- Half the housing of a toy dog's leg drive. The other half is the same piece, turned round y.
- Datum: the housing's middle, on the joint; x lengthwise, y up, z out.
- Two motors (25 long, 20 high, 15 mm over flats) on the x axis, faces at x = ±30.2, shafts inward.
- This half's gears, out to z = 11.7, turn on 2 mm pins, 20 mm long, at (-14.4, 1) and (-23.5, 8).
- A 6 mm crank shaft at (0, 2) takes 53 N at a stall; 8.6 mm rocker journals at (±38.5, 0). Crank and rockers begin at z = 13.6. The crank's disc is 23.2 mm across, its two links pull at z = 17.8 and 20, and a 2 mm steel axle runs through both sides' cranks.
- A sensor board is screwed on at (13, -4.5) and (13, 8.5), outer face at z = 1.5.
- Battery tray: top at y = -11.8, 3 mm pegs at x = ±16. Torso screws: (±47, -21), z = 13.4.
- 200,000 a year.

Gears end at 11.7 mm and cranks begin at 13.6 mm, so the main wall lies from 11.9 to 13.4 mm. It is moulded in ABS, with 1.3 mm ribs along its edges and round the motors.

A gear pin can't be held in 1.5 mm. Each is pressed into a blind boss that stands out to 15.7 mm, in a hole 2.7 mm deep; the lead-in and the pin's chamfer leave a little over 2 mm of grip. The nearer boss clears the crank's disc by 0.7 mm. The pin's other end slips into a post of the opposite half. As both halves are one piece, every half has the boss at x and the post at -x.

The screws follow the same rule: two sunk tubes at one end and two pilot posts at the other, so two screws go in from each side.

The crank runs in a plain bore 4.9 mm long; 53 N makes 1.8 MPa on average. But the links pull 6.9 to 9.1 mm out from the bore's middle, and if the bore took that alone, its edge would see 1.8 x (1 + 6 x 6.9 / 4.9) = 17 MPa, or 22 MPa from the outer link. The axle through both cranks takes a part of it. ABS yields at about 40 MPa, so a stall doesn't crush the edge, but it is where the bore will wear first. The rockers' bores are 5.85 mm long. Their bosses end 0.05 mm from the motors' flats, so they hold the motors too. A notch in the roof lets the board's leads out.

The model, in CadQuery:

```python
"""Gearbox half. It holds one side's gears. The other side's half is the same piece, turned end for end."""

import math
import cadquery as cq


class Screw:
    def __init__(self, d, pilot, clear, recess, boss):
        self.d, self.pilot, self.clear, self.recess, self.boss = d, pilot, clear, recess, boss


RIB = 1.3
DRAFT = 0.6
SLOPE = math.tan(math.radians(DRAFT))
BIG = Screw(2.6, 2.1, 2.8, 5.4, 5.2)
SMALL = Screw(2.2, 1.75, 2.4, 4.6, 4.4)
TINY = Screw(1.7, 1.35, 1.9, 3.6, 3.8)
SEAT = 1.6
PIN = 2.0
PIN_POST = 3.9
SHOULDER, HIP = (-2, 67), (75, 67)
HALF_SPAN = (HIP[0] - SHOULDER[0]) / 2
FINE = 0.5
PINION = 10
WHEEL = 36
WORM_TEETH = 22
COARSE, LAST_PINION, LAST_WHEEL = 0.8, 8, 28
WORM_D = 5
CRANK_AT = (0, 2)
MIDDLE_DROP = 1
MIDDLE_AT = (-math.sqrt((COARSE * (LAST_PINION + LAST_WHEEL) / 2) ** 2 - MIDDLE_DROP ** 2), CRANK_AT[1] - MIDDLE_DROP)
WORM_WHEEL_Y = (FINE * WORM_TEETH + WORM_D) / 2
WORM_WHEEL_AT = (MIDDLE_AT[0] - math.sqrt((FINE * (PINION + WHEEL) / 2) ** 2 - (WORM_WHEEL_Y - MIDDLE_AT[1]) ** 2), WORM_WHEEL_Y)
MOTOR_X = -30.2
MOTOR_SIZE = (25, 20, 15)
CASE_Z, CASE_WALL, CASE_FLOOR, CASE_ROOF, CASE_END = (11.9, 13.4), 1.5, 10.1, 14.6, 51
CASE_TIP = MOTOR_SIZE[0] - MOTOR_X + CASE_WALL + 0.2
CASE_SCREWS, CASE_EARS, CASE_PEG_X, CASE_PEG = [(24, -7.5), (35, 14)], (47, -21), 16, 3
WORM_WHEEL_Z, MIDDLE_Z, CRANK_WHEEL_Z = (-1.5, 2, 11.7), (3, 8.7, 11.7), (3.3, 8.3)
GEAR_PIN = 20
GEAR_PIN_TOP = 14.6
GATE_RINGS = {"crank wheel": 4.95, "middle gear": 4, "worm wheel": 3.4, "front wheel": 2.4}  # three gates lie on each of these radii
CRANK_SHAFT = 6
ROCKER_D = 8.6
ROCKER_Z = 8.2
DISC_EARS = [(13, -6.5), (13, 6.5)]
WIPER_GAP = 1.8


def group(shapes):
    return cq.Workplane("XY").newObject(list(shapes))


def rod(at, d, z0, z1):
    return cq.Solid.makeCylinder(d / 2, abs(z1 - z0), cq.Vector(*at, min(z0, z1)), cq.Vector(0, 0, 1))


def post(at, d, tip, root):
    """A boss or a cored hole along z: d across at its tip, with draft toward its root."""
    return cq.Solid.makeCone(d / 2, d / 2 + abs(root - tip) * SLOPE, abs(root - tip), cq.Vector(*at, tip), cq.Vector(0, 0, root - tip))


def funnel(at, d, z, way, depth=0.4):
    """The lead-in of a hole whose mouth at z looks that way."""
    return cq.Solid.makeCone(d / 2 - 0.1, d / 2 + depth, depth + 0.1, cq.Vector(*at, z - way * (depth + 0.1)), cq.Vector(0, 0, way))


def rib(a, b, thick, tip, root):
    """A rib from a to b: so thick at its tip, with draft toward its root."""
    plane = cq.Plane(((a[0] + b[0]) / 2, (a[1] + b[1]) / 2, tip), (b[0] - a[0], b[1] - a[1], 0), (0, 0, 1))
    length, grow = math.dist(a, b), 2 * abs(root - tip) * SLOPE
    return (
        cq.Workplane(plane)
        .rect(length, thick)
        .workplane(offset=root - tip)
        .rect(length + grow, thick + grow)
        .loft(ruled=True, combine=False)
        .val()
    )


def pilot(at, screw, mouth, floor):
    """The cored hole that a tapping screw cuts its thread in."""
    return post(at, screw.pilot - 2 * abs(floor - mouth) * SLOPE, floor, mouth)


def screw_tube(at, tip, screw, root):
    """The tube in which a screw's head lies sunk, and its holes."""
    return post(at, screw.recess + 2.6, tip, root), [post(at, screw.recess, tip + SEAT, root), rod(at, screw.clear, tip - 1, tip + SEAT)]


def screw_post(at, tip, depth, screw, root):
    """The boss that a screw bites into, and its holes."""
    return post(at, screw.boss, tip, root), [pilot(at, screw, tip, tip + depth), funnel(at, screw.pilot, tip, -1, 0.3)]


def pin(at, z0, z1, d=PIN - 0.05):
    """A locating pin from z0 to its pointed tip at z1."""
    way, lead = math.copysign(1, z1 - z0), 0.8 if d > 3 else 0.4
    point = cq.Solid.makeCone(d / 2, d / 2 - 0.75 * lead, lead, cq.Vector(*at, z1 - way * lead), cq.Vector(0, 0, way))
    return post(at, d, z1 - way * lead, z0).fuse(point)


def socket(at, z, d=PIN):
    return [post(at, d + 0.03, z + 3.5, z - 1), funnel(at, d + 0.1, z, -1, 0.2)]


inner, outer = CASE_Z
floor, roof, motor_end = CASE_FLOOR + CASE_WALL / 2 - 0.05, CASE_ROOF + CASE_WALL / 2, -MOTOR_X + MOTOR_SIZE[0]
(ear_x, ear_y), (top_x, top_y) = CASE_EARS, CASE_SCREWS[1]
ends, tight, easy = (-1, 1), PIN - 0.03, PIN + 0.05
pins = [(MIDDLE_AT, MIDDLE_Z[0]), (WORM_WHEEL_AT, WORM_WHEEL_Z[0])]  # each is pressed home in a blind boss of this half, and slips into a blind post of the other
tubes = [screw_tube(at, 0, SMALL, outer) for at in CASE_SCREWS]
posts = [screw_post((-x, y), 0, 9, SMALL, inner) for x, y in CASE_SCREWS]

wall = outer - inner
sheet = cq.Workplane("XY", origin=(0, 0, inner))
half = (
    sheet.rect(2 * CASE_END + 0.6, 2 * floor + CASE_WALL + 0.2).extrude(wall)
    .union(sheet.pushPoints([(0, roof / 2)]).rect(2 * top_x, roof + CASE_WALL + 0.2).extrude(wall))
    .union(sheet.rect(2 * CASE_TIP, 8.4).extrude(wall))
    .union(
        sheet.pushPoints([(s * ear_x, (ear_y - floor) / 2) for s in ends])
        .slot2D(-floor - ear_y + BIG.boss + 2, BIG.boss + 2, 90)
        .extrude(wall)
    )
    .union(sheet.pushPoints([(s * top_x, top_y) for s in ends]).circle(3.9).extrude(wall))
)
half = half.union(group([rib((-CASE_END, -floor), (CASE_END, -floor), RIB, 0, inner), rib((-top_x, roof), (top_x, roof), RIB, 0, inner)]))
for s in ends:  # the motors' cradles, the torso screws' ears and the rockers' bearings
    half = half.union(group([
        rib((s * (top_x - 2), floor), (s * CASE_END, floor), RIB, 0, inner),
        rib((s * (-MOTOR_X - 0.8), -floor), (s * (-MOTOR_X - 0.8), 2), RIB, 3.1, inner),
        rib((s * (motor_end + 0.8), -4), (s * (motor_end + 0.8), 4), RIB, 5.1, inner),
        cq.Solid.makeCone(BIG.boss / 2 + 0.1, BIG.boss / 2 + 0.4, inner, cq.Vector(s * ear_x, ear_y, 0), cq.Vector(0, 0, 1)),
        rib((s * (ear_x + 0.5), ear_y), (s * (ear_x + 0.5), -floor), RIB, 0.5, inner),
        post((s * HALF_SPAN, 0), ROCKER_D + 2.8, MOTOR_SIZE[2] / 2 + 0.05, inner),
        rib((s * (CASE_END - 1), -floor), (s * (CASE_END - 1), floor), RIB, MOTOR_SIZE[2] / 2 + 0.05, inner),
    ]))
half = half.union(group(rib((s * x, math.copysign(floor, y)), (s * x, y), SMALL.boss - 0.2, 0, inner) for x, y in CASE_SCREWS for s in ends))
half = half.union(group([post(CRANK_AT, CRANK_SHAFT + 2.2, CRANK_WHEEL_Z[1] + 0.2, inner)]))
half = half.union(group(
    boss for (x, y), z in pins
    for boss in (post((-x, y), PIN_POST + 0.3, 0.2 - z, inner), post((x, y), PIN_POST + 0.3, GEAR_PIN_TOP + 1.1, outer))
))
half = half.union(group(post((CRANK_AT[0] + x, CRANK_AT[1] + y), TINY.boss, CRANK_WHEEL_Z[0] - WIPER_GAP, inner) for x, y in DISC_EARS))
half = half.union(group([*(tube for tube, _ in tubes), *(boss for boss, _ in posts)]))
half = half.union(group([pin((-CASE_END + 8, -floor - 1.6), 1, -2.5), *(post((s * (CASE_END - 8), -floor - 1.6), PIN_POST, 0, outer) for s in ends)]))

half = half.cut(group([*(hole for _, holes in (*tubes, *posts) for hole in holes), *socket((CASE_END - 8, -floor - 1.6), 0)]))
half = half.cut(group(post((s * HALF_SPAN, 0), ROCKER_D + 0.15, ROCKER_Z - 1, outer) for s in ends))
half = half.cut(group(pilot((s * ear_x, ear_y), BIG, outer, 0) for s in ends))
half = half.cut(group([
    post(CRANK_AT, CRANK_SHAFT + 0.15, CRANK_WHEEL_Z[1], outer),
    *(hole for at, _ in pins for hole in (rod(at, tight, inner, GEAR_PIN_TOP), funnel(at, tight, inner, -1, 0.2))),
]))
half = half.cut(group(
    hole for (x, y), z in pins
    for hole in (post((-x, y), easy, GEAR_PIN - GEAR_PIN_TOP + 0.3, -z), funnel((-x, y), easy, 0.2 - z, -1, 0.5))
))
half = half.cut(group(pilot((CRANK_AT[0] + x, CRANK_AT[1] + y), TINY, 1, 7) for x, y in DISC_EARS))
half = half.cut(cq.Workplane("XY", origin=(0, roof, -1)).box(5, 4, 2.2, centered=(True, True, False)))
half = half.cut(group([
    rod(MIDDLE_AT, 2 * GATE_RINGS["middle gear"] + 2.6, inner, inner + 0.4).cut(rod(MIDDLE_AT, PIN_POST + 1.5, 0, outer))
]))  # clear of the gear's gate marks
half = half.cut(
    cq.Workplane("XZ", origin=(0, -floor, 0))
    .pushPoints([(s * CASE_PEG_X, 0) for s in ends])
    .circle((CASE_PEG + 0.15) / 2)
    .extrude(2, both=True)
)  # for the battery tray's pegs

result = half
```
